This shaft turns the disc of an 80 mm butterfly valve through 90° with 40 Nm, and carries the push of the water (with glycol, -10 to 120 °C) on it, 7.6 kN when 16 bar stands on one side. Measured from the pipe axis, it goes in from above and runs in 16 mm bushes centred at 55.5 mm on both sides and an 18 mm bush from 128.5 to 148.5 mm, in a bore that ends 65 mm below; the disc's boss ends at 36.3 mm on both sides, and a 6 mm pin parallel to the pipe joins them at 27 mm. Two O-rings of 2 mm cord seal it in an 18 mm bore at 113 and 121 mm, an 18 mm circlip under a washer at 150.7 mm must keep 24 bar from blowing it out, and a 14 mm square socket takes its end, 13 mm above the mounting face at 158 mm; 10,000 a year.

Bending decides the steel. With 16 bar on the disc, each inner bush pushes with 3.82 kN, 19.2 mm outside the boss. The pin hole leaves a section modulus of about 174 mm³, so the stress there is 3,820 × 19.2 / 174 = 420 MPa. Stainless 420 can be hardened and tempered to bear this, and it resists the water; 304 cannot be hardened by heat.

The stem is turned from bar, 234 mm long. It is 15.95 mm thick through disc and lower bushes and 17.95 mm in the neck bush, so it slides in from above. Between them a 17.8 mm length carries the two O-rings. Their grooves are 14.7 mm across at the floor, which squeezes the 2 mm cord to 1.65 mm.

At 24 bar the water lifts the stem with 2.4 × π/4 × 18² = 610 N. A circlip groove 17 mm across takes this. The square is milled to 13.95 mm, and the round bar leaves its corners blunt.

CAD program (build123d, mm):

```python
"""Stem."""

from build123d import *

TOP = 158
SQUARE, STEM_PROUD = 14, 13  # ISO 5211 parallel square
STEM_D, JOURNAL_D, GLAND_D, PLAY = 16, 18, 17.8, 0.05
STEM_END, GLAND = -63, (108, 127)
ORING_AT, ORING_GROOVE, ORING_W = (113, 121), 14.7, 2.8
WASHER_AT = 150.7
CLIP_SLOT = 1.3
SHAFT_GROOVE = 17
PIN_D = 6
PIN_AT = 27
PIN_PRESS = 0.03


def turned(*profile):
    """Points (r, z) revolved about z."""
    return Solid.revolve(Face(Wire.make_polygon([(r, 0, z) for r, z in profile])), 360, Axis.Z)


low, high, gland, top = (STEM_D - PLAY) / 2, (JOURNAL_D - PLAY) / 2, GLAND_D / 2, TOP + STEM_PROUD
with BuildPart() as stem:
    add(turned((0, STEM_END), (low - 1, STEM_END), (low, STEM_END + 2), (low, GLAND[0] - 2), (gland, GLAND[0]), (gland, GLAND[1]), (high, GLAND[1] + 1), (high, top - 1), (high - 1, top), (0, top)))
    grooves = [(ORING_GROOVE, z - ORING_W / 2, z + ORING_W / 2) for z in ORING_AT] + [(SHAFT_GROOVE, WASHER_AT - CLIP_SLOT, WASHER_AT)]
    add([turned((d / 2, z0), (JOURNAL_D, z0), (JOURNAL_D, z1), (d / 2, z1)) for d, z0, z1 in grooves], mode=Mode.SUBTRACT)
    with BuildSketch(Plane.XY.offset(TOP - 2)):
        Circle(JOURNAL_D)
        Rectangle(SQUARE - PLAY, SQUARE - PLAY, mode=Mode.SUBTRACT)
    extrude(amount=STEM_PROUD + 2, mode=Mode.SUBTRACT)
    with Locations((0, 0, PIN_AT)):
        Cylinder((PIN_D - PIN_PRESS) / 2, JOURNAL_D, rotation=(0, 90, 0), mode=Mode.SUBTRACT)

result = stem.part
```
